This stand carries the pan servo of a plant camera on a small robot's front deck, which slopes up to the rear at 55°. The datum is the centre of four M3 threads in the deck, 12 mm apart across and 16 mm along the slope. The servo stands upright, its output axis 7 mm right (left and right are as seen from the front), 54 mm ahead and its ears' seat 65.4 mm above. Its case is 40.4 x 20 mm, and the ear holes, 49.5 x 10 mm apart, centre 10.1 mm right of the axis. Servo, head and camera weigh 0.4 kg, and the camera's weight swings 32 mm off the axis. An electronics box begins 23 mm behind the datum, and the arm folds 18 mm to its left. Pictures must not shake; the air is humid. We build five a year.

The servo must stand ahead of its fixing and clear of the box, so the stand leans forward. One blank of 5052-H32 with two bends gives the foot on the deck, a web rising forward at 50° and a level shelf. It is laser-cut, bent and anodised.

Strength is easy. With the camera looking ahead, the load bends the lower fold with about 0.33 N m; 44 mm of 3 mm sheet has 66 mm³ of section, so that is 5 MPa. I choose 3 mm for stiffness, to keep the pictures steady.

The foot is 44 mm wide, and the web flares near the top to the shelf's 58.4 mm, which the servo's ears need. The shelf has a slot 41.2 mm wide, open to the front, so the servo fits with its lead attached. Four 4.2 mm holes beside it take clinch nuts for the ears. Three spare holes lie beside the four fixing holes.

CAD program (CadQuery, mm):

```python
"""Camera foot. Lies on the glacis, the deck's slope, and leans forward to a shelf for the pan servo, which it holds clear of the box.
Drawn in the robot's frame: x to the right as seen from the front, y to the rear, z up. The centre of the four threads lies at (53, -110.1, 143.6)."""

import math
import cadquery as cq

M3_CLEAR = 3.4
CLINCH_M3 = 4.2
NOSE = cq.Vector(0, -121, 128)
SLOPE = 55
UPHILL = cq.Vector(0, math.cos(math.radians(SLOPE)), math.sin(math.radians(SLOPE)))
OUTWARD = cq.Vector(0, -UPHILL.z, UPHILL.y)
SERVO_L = 40.4
SERVO_W = 20
SERVO_AXIS = 10.1
EAR_PITCH = 49.5
EAR_ACROSS = 10
SERVO_MID = SERVO_AXIS - SERVO_L / 2
CRADLE_REACH = 11
CRADLE_L = 58.4
CRADLE_GAP = 41.2
PAN_X, PAN_Y, PAN_Z = 60, -164, 209  # the pan servo's output and the seat of its ears
FOOT_T, FOOT_W, FOOT_FROM, FOOT_TO, FOOT_RISE, FOOT_FLARE = 3, 44, 2, 40, 50, (32, 54)  # the foot lies on the glacis and leans forward
FOOT_NUTS, FOOT_SPARES = (12, 16, 53, 19), [(77, 11), (77, 19), (77, 27)]
X = cq.Vector(1, 0, 0)
Z = cq.Vector(0, 0, 1)
GLACIS = cq.Plane(NOSE, X, OUTWARD)


def folded(points, thickness, radius):
    """Section of a bent sheet: one face follows the points, and the metal lies to their right."""
    face = [cq.Vector(*p) for p in points]
    right = [(b - a).normalized().cross(Z) for a, b in zip(face, face[1:])]
    mitres = [right[0], *[(a + b) * (1 / (1 + a.dot(b))) for a, b in zip(right, right[1:])], right[-1]]
    back = [p + m * thickness for p, m in zip(face, mitres)]
    outline = [(p.x, p.y) for p in back + face[::-1]]
    section = cq.Sketch().polygon(outline + outline[:1])
    for k in range(1, len(face) - 1):
        inner, outer = (face[k], back[k]) if right[k - 1].cross(right[k]).z > 0 else (back[k], face[k])
        for corner, r in ((inner, radius), (outer, radius + thickness)):
            section = section.reset().vertices(cq.selectors.NearestToPointSelector(corner.toTuple())).fillet(r)
    return section.reset()


def corners(w, h, x=0, y=0):
    return [(x + i * w / 2, y + j * h / 2) for i in (-1, 1) for j in (-1, 1)]


toe, knee, left = NOSE + UPHILL * FOOT_FROM, NOSE + UPHILL * FOOT_TO, PAN_X - SERVO_MID - CRADLE_L / 2
rise = cq.Vector(0, -math.cos(math.radians(FOOT_RISE)), math.sin(math.radians(FOOT_RISE)))
shelf = knee + rise * ((PAN_Z - knee.z) / rise.z)
section = [(PAN_Y - CRADLE_REACH, PAN_Z), (shelf.y, PAN_Z), (knee.y, knee.z), (toe.y, toe.z)]

flare = (
    cq.Workplane(cq.Plane(knee + X * left, X, X.cross(rise)))
    .polyline([(FOOT_W, -FOOT_TO), (CRADLE_L, -FOOT_TO), (CRADLE_L, FOOT_FLARE[1]), (FOOT_W, FOOT_FLARE[0])])
    .close()
    .extrude(FOOT_TO, both=True)
)
cradle = (
    cq.Workplane("XY", origin=(PAN_X - SERVO_MID, PAN_Y, PAN_Z))
    .moveTo(0, 0.5 - SERVO_W / 2)
    .rect(CRADLE_GAP, 2 * SERVO_W)
    .extrude(-FOOT_T)
)
ear_holes = (
    cq.Workplane("XY", origin=(PAN_X - SERVO_MID, PAN_Y, PAN_Z))
    .pushPoints(corners(EAR_PITCH, EAR_ACROSS))
    .circle(CLINCH_M3 / 2)
    .extrude(-FOOT_T)
)
foot_holes = (
    cq.Workplane(GLACIS)
    .pushPoints(corners(*FOOT_NUTS) + FOOT_SPARES)
    .circle(M3_CLEAR / 2)
    .extrude(FOOT_T)
)

foot = (
    cq.Workplane("YZ", origin=(left, 0, 0))
    .placeSketch(folded(section, FOOT_T, FOOT_T))
    .extrude(CRADLE_L)
    .cut(flare)
    .edges("|Z")
    .edges("<Y")
    .fillet(2)
    .cut(cradle)
    .cut(ear_holes)
    .cut(foot_holes)
)

result = foot
```
